One of two uprights that carry the cross slide of a spraying robot. Datum: tray surface, below the middle of the rail; x runs along the rail.
- On top: a size 15 rail, 15 mm wide and 524 mm long, with nine M4 screws at 60 mm pitch. It must be held straight sideways.
- The rail's blocks put a platform 28 mm above the rail's seat. It has to clear a tank that is 99 mm high and starts 19.5 mm to the inner side of the rail's middle.
- Tray: M5 screws from below at x = ±90 and ±210; 4 mm dowels, standing 7 mm out, at x = ±235. The dowels' distance may differ from this part's by 0.12 mm.
- Ends, at x = ±262: a stop is screwed on with M5 at heights 20 and 55 mm.
- Load: up to 420 N down in knocks.
- The robot is heavy, so weight counts. 10 a year.

The tank fixes the height: a seat at 75 mm puts the platform at 103 mm, 4 mm above the tank. I mill the wall from 6061-T6 bar.

Under the rail it is 15 mm thick. On the inner side 5 mm more rises 3 mm above the seat, as a shoulder that the rail is pushed against, so the milled edge and not the screws keeps it straight. That leaves 7 mm to the tank.

Four pockets, 112 × 30 mm and 15 mm deep, take about 0.5 kg out of 2.1 kg. They lie between the rail's threads above and the foot's threads below, and leave a 5 mm web.

Two round dowel holes could not take up 0.12 mm. So the hole at x = -235 is reamed to 4.02 mm, and the one at x = 235 is a slot, 6 mm long and 4.06 mm wide. It gives 1 mm each way along the rail and still guides across it.

The model, in CadQuery:

```python
"""Front wall."""

import cadquery as cq

LEAD_IN = 0.5
SLIP, DOWEL, DOWEL_L = 0.02, 4, 12  # play of a dowel's sliding end; dowels ISO 2338
PLATE = 5
RAIL_W = 15
RAIL_PITCH = 60
TRAY = (544, 430)
STOP = (10, 20, 108)
STOP_SCREW_Z = (20, 55)
WALL = (TRAY[0] - 2 * STOP[0], RAIL_W, 75)
WALL_SCREW_X, RAIL_HOLES = (-210, -90, 90, 210), 9
SHOULDER, WALL_DOWEL_X = (5, 3), (-235, 235)  # each rail lies against a milled shoulder of this width and height
WALL_SLOT_BAND = 0.04  # each way on the milled slot's width
WALL_SLOT = (6, DOWEL + SLIP + WALL_SLOT_BAND)  # a wall takes the dowel at -x in a round hole, and the one at +x in a slot along the rail
WALL_POCKET, WALL_POCKET_R, WALL_POCKET_X, WALL_POCKET_Z = (112, 30, 15), 8, (-183, -61, 61, 183), 34  # in the inner face

END_TAP = 16
DOWEL_DEPTH = DOWEL_L - PLATE + 2


def rail_wall(inward):
    """The rail's middle is y = 0; shoulder and pockets lie on the side of inward."""
    (length, thick, high), (long, tall, deep) = WALL, WALL_POCKET
    inner = inward * (thick / 2 + SHOULDER[0])
    body = (
        cq.Workplane("YZ")
        .polyline([
            (-inward * thick / 2, 0),
            (inner, 0),
            (inner, high + SHOULDER[1]),
            (inward * thick / 2, high + SHOULDER[1]),
            (inward * thick / 2, high),
            (-inward * thick / 2, high),
        ])
        .close()
        .extrude(length / 2, both=True)
    )
    pockets = (
        cq.Workplane("XZ", origin=(0, inner, WALL_POCKET_Z))
        .pushPoints([(x, 0) for x in WALL_POCKET_X])
        .rect(long, tall)
        .extrude(inward * deep)
        .edges("|Y")
        .fillet(WALL_POCKET_R)
    )
    body = body.cut(pockets)

    # rail screws, from the top
    body = (
        body.copyWorkplane(cq.Workplane("XY", origin=(0, 0, high)))
        .pushPoints([((k - RAIL_HOLES // 2) * RAIL_PITCH, 0) for k in range(RAIL_HOLES)])
        .hole(4, 12)
    )

    # screws and dowels, from below
    body = (
        body.faces("<Z").workplane(origin=(0, 0, 0))
        .pushPoints([(x, 0) for x in WALL_SCREW_X])
        .hole(5, END_TAP)
    )
    body = (
        body.faces("<Z").workplane(origin=(0, 0, 0))
        .pushPoints([(WALL_DOWEL_X[0], 0)])
        .cskHole(DOWEL + SLIP, DOWEL + SLIP + 2 * LEAD_IN, 90, DOWEL_DEPTH)
    )
    x = WALL_DOWEL_X[1]
    body = (
        body.faces("<Z").workplane(origin=(0, 0, 0))
        .pushPoints([(x, 0)])
        .slot2D(*WALL_SLOT)
        .cutBlind(-DOWEL_DEPTH)
        .edges(cq.selectors.BoxSelector((x - 5, -3, -0.1), (x + 5, 3, 0.1)))
        .chamfer(LEAD_IN)
    )

    # stop screws, in both ends
    for end in (">X", "<X"):
        body = (
            body.faces(end).workplane(origin=(0, 0, 0))
            .pushPoints([(0, z) for z in STOP_SCREW_Z])
            .hole(5, END_TAP)
        )
    return body


result = rail_wall(1)
```
